One shaft carries the rotor of a 4000 rpm servo motor and is also its output; 2,000 are needed yearly. Positions run rearward from the motor's mounting face. Ahead of it stands a 24 k6 end, 50 mm long, with an M8 centre thread and room for an 8 x 40 mm key. A 30 mm lip seal lies at 3 to 10 mm. A bearing with a 30 mm bore sits at 15 to 31 mm, held in front by a standard circlip, and one with a 25 mm bore sits at 305 to 320 mm. Rotor discs with 36 mm bores fill 58 to 265 mm and are shrunk on from the rear: six rings of sintered steel, 66 mm across and 195 mm long in all, between two 6 mm end plates. At 334 mm an encoder's 1:10 taper enters, 9.25 mm across at its mouth, drawn in by an M5 screw. A belt pulls 1000 N at the middle of the end, with 300 N axially and 36 Nm at peak.

C45 takes the loads and can be hardened locally. At the keyway's inner end, on the 20 mm left under it, 20 Nm of bending and 36 Nm of torque make 47 MPa combined, so stiffness and standard bores set the diameters.

The shaft is turned from bar, 384 mm long. It steps up from both ends to a 42 mm collar, which stops the discs. They pass freely over the 31 mm waist and seat on 36.04 mm. Even at 0.009 mm of interference the pressure is about 12 MPa, which with a friction of 0.1 holds some 470 Nm.

The seal track is 29.96 mm across, so the front bearing slides over it without scoring it, and is induction hardened against the lip. The bearing then seats on 30.01 mm, between a 36 mm shoulder and the circlip groove. Seats are ground after turning. The keyway is 4 mm deep, with round ends.

The part in build123d (millimetres):

```python
"""Shaft."""

import math
from build123d import *

LEAD_IN = 0.5
PITCH = {3: 0.5, 4: 0.7, 5: 0.8, 6: 1, 8: 1.25}
DRILL_POINT = 140
END_D, END_L, END_CHAMFER = 24, 50, 1
END_OVER = 0.01  # ground to the middle of k6
CENTRE_THREAD, CENTRE_DEPTH, CENTRE_MOUTH, CENTRE_BORE, CENTRE_BORE_L = 8, 19, 12.2, 8.4, 6
KEY_W = 8
KEY_L = 40
KEY_DEPTH = 4
KEY_AT = -25
SEAL_D = 30
FRONT_BEARING, FRONT_BEARING_AT = (30, 62, 16, 11.1), 15  # 6206 of the high-capacity series: bore, outside, width, ball
REAR_BEARING, REAR_BEARING_AT = (25, 52, 15, 8), 305  # 6205
BEARING_PRESS = 0.01
TRACK_PLAY = 0.04
CORE_PRESS = 0.04
CLIP_GROOVE_D = 28.6
CLIP_SLOT = 1.6
CORE_BORE, COLLAR_D, COLLAR_L, WAIST_D, TAIL_D, TAIL_END_AT = 36, 42, 8, 31, 20, 334
TAPER_D = 9.25
TAPER = 0.1
TAPER_L = 12
TAPER_THREAD = 5
TAPER_THREAD_DEPTH = 24
STACK_AT = 64
SHEET_T = 0.5
SHEETS = 390
STACK_L = SHEETS * SHEET_T
END_PLATE_T = 6


def tan(degrees):
    return math.tan(math.radians(degrees))


def bend(before, corner, after, radius):
    """Where an arc of that radius leaves the line into a corner, its middle, and where it joins the line out."""
    at, into, out = Vector(corner), (Vector(before) - Vector(corner)).normalized(), (Vector(after) - Vector(corner)).normalized()
    half = math.radians(into.get_angle(out)) / 2
    return at + into * radius / math.tan(half), at + (into + out).normalized() * (radius / math.sin(half) - radius), at + out * radius / math.tan(half)


def rounded_corners(corners):
    """For each corner of a closed outline: its point, or the three points of its arc."""
    points = [c[:2] for c in corners]
    return [bend(points[k - 1], points[k], points[(k + 1) % len(points)], c[2]) if len(c) == 3 else (Vector(c),) for k, c in enumerate(corners)]


def outline(corners, plane=Plane.XY):
    """A sketch through corners (x, y) or (x, y, radius)."""
    runs = rounded_corners(corners)
    edges = [Edge.make_three_point_arc(*run) for run in runs if len(run) == 3] + [Edge.make_line(runs[k - 1][-1], run[0]) for k, run in enumerate(runs)]
    with BuildSketch(plane) as sketch:
        make_face(edges)
    return sketch.sketch


def half_section(corners):
    """A sketch of (radius, z) corners, to be revolved about z."""
    return outline(corners, Plane.XZ)


def bore_section(wall):
    """The half section of the room inside a wall of (radius, z) corners."""
    return half_section([(0, wall[0][1]), *wall, (0, wall[-1][1])])


def drill_depth(thread, depth):
    return depth + 2 * PITCH[thread]


def blind_hole(d, depth, thread=0, thread_depth=0):
    """A drilled hole with its point, from z = 0 downward; with a thread, tapped to thread_depth."""
    mouth = [(thread / 2, 0), (thread / 2, -thread_depth), (d / 2, -thread_depth)] if thread else [(d / 2, 0)]
    with BuildPart() as hole:
        revolve(half_section([(0, 0), *mouth, (d / 2, -depth), (0, -depth - d / 2 / tan(DRILL_POINT / 2))]), Axis.Z)
    return hole.part


def tapped_hole(thread, depth):
    return blind_hole(thread - PITCH[thread], drill_depth(thread, depth), thread, depth)


def facing_down(z):
    return Location((0, 0, z), (180, 0, 0))


KEEPER_AT = FRONT_BEARING_AT + FRONT_BEARING[2]
COLLAR_END_AT = STACK_AT - END_PLATE_T
CORE_END_AT = STACK_AT + STACK_L + END_PLATE_T + 2
REAR_SEAT_END_AT = REAR_BEARING_AT + REAR_BEARING[2] + 1
FRONT_JOURNAL_R, REAR_JOURNAL_R = (FRONT_BEARING[0] + BEARING_PRESS) / 2, (REAR_BEARING[0] + BEARING_PRESS) / 2
TRACK_R, CLIP_AT = (SEAL_D - TRACK_PLAY) / 2, FRONT_BEARING_AT - CLIP_SLOT  # the bearing slips over the seal's track without scoring it
END_R = (END_D + END_OVER) / 2
CORE_SEAT_R = (CORE_BORE + CORE_PRESS) / 2
SHAFT_FRONT = [(END_R - END_CHAMFER, -END_L), (END_R, END_CHAMFER - END_L), (END_R, 0), (TRACK_R - LEAD_IN, 0), (TRACK_R, 3 * LEAD_IN), (TRACK_R, CLIP_AT),
               (FRONT_JOURNAL_R, FRONT_BEARING_AT), (FRONT_JOURNAL_R, KEEPER_AT), (CORE_BORE / 2, KEEPER_AT), (CORE_BORE / 2, COLLAR_END_AT - COLLAR_L), (COLLAR_D / 2, COLLAR_END_AT - COLLAR_L)]
SHAFT_REAR = [(TAIL_D / 2 - LEAD_IN, TAIL_END_AT), (TAIL_D / 2, TAIL_END_AT - LEAD_IN), (TAIL_D / 2, REAR_SEAT_END_AT), (REAR_JOURNAL_R - LEAD_IN, REAR_SEAT_END_AT),
              (REAR_JOURNAL_R, REAR_SEAT_END_AT - 2 * LEAD_IN), (REAR_JOURNAL_R, REAR_BEARING_AT), (WAIST_D / 2, REAR_BEARING_AT), (WAIST_D / 2, CORE_END_AT),
              (CORE_SEAT_R - LEAD_IN, CORE_END_AT), (CORE_SEAT_R, CORE_END_AT - 3 * LEAD_IN), (CORE_SEAT_R, COLLAR_END_AT), (COLLAR_D / 2, COLLAR_END_AT)]
TAPER_SOCKET = [(TAPER_D / 2, TAIL_END_AT), ((TAPER_D - TAPER * TAPER_L) / 2, TAIL_END_AT - TAPER_L)]
KEY_FLOOR = Plane((0, END_D / 2 - KEY_DEPTH, KEY_AT), x_dir=(0, 0, 1), z_dir=(0, 1, 0))

cone_l = (CENTRE_MOUTH - CENTRE_BORE) / 2 / tan(30)
with BuildPart() as shaft:
    revolve(bore_section(SHAFT_FRONT + SHAFT_REAR[::-1]), Axis.Z)
    revolve(half_section([(CLIP_GROOVE_D / 2, CLIP_AT), (CORE_BORE / 2, CLIP_AT), (CORE_BORE / 2, FRONT_BEARING_AT), (CLIP_GROOVE_D / 2, FRONT_BEARING_AT)]), Axis.Z, mode=Mode.SUBTRACT)
    revolve(bore_section([(CENTRE_MOUTH / 2, -END_L), (CENTRE_BORE / 2, cone_l - END_L)]), Axis.Z, mode=Mode.SUBTRACT)
    revolve(bore_section(TAPER_SOCKET), Axis.Z, mode=Mode.SUBTRACT)
    with Locations(facing_down(-END_L)):
        add(blind_hole(CENTRE_BORE, CENTRE_BORE_L), mode=Mode.SUBTRACT)
        add(tapped_hole(CENTRE_THREAD, CENTRE_DEPTH), mode=Mode.SUBTRACT)
    with Locations((0, 0, TAIL_END_AT)):
        add(tapped_hole(TAPER_THREAD, TAPER_THREAD_DEPTH), mode=Mode.SUBTRACT)
    with BuildSketch(KEY_FLOOR):
        SlotOverall(KEY_L, KEY_W)
    extrude(amount=END_R, mode=Mode.SUBTRACT)

result = shaft.part
```
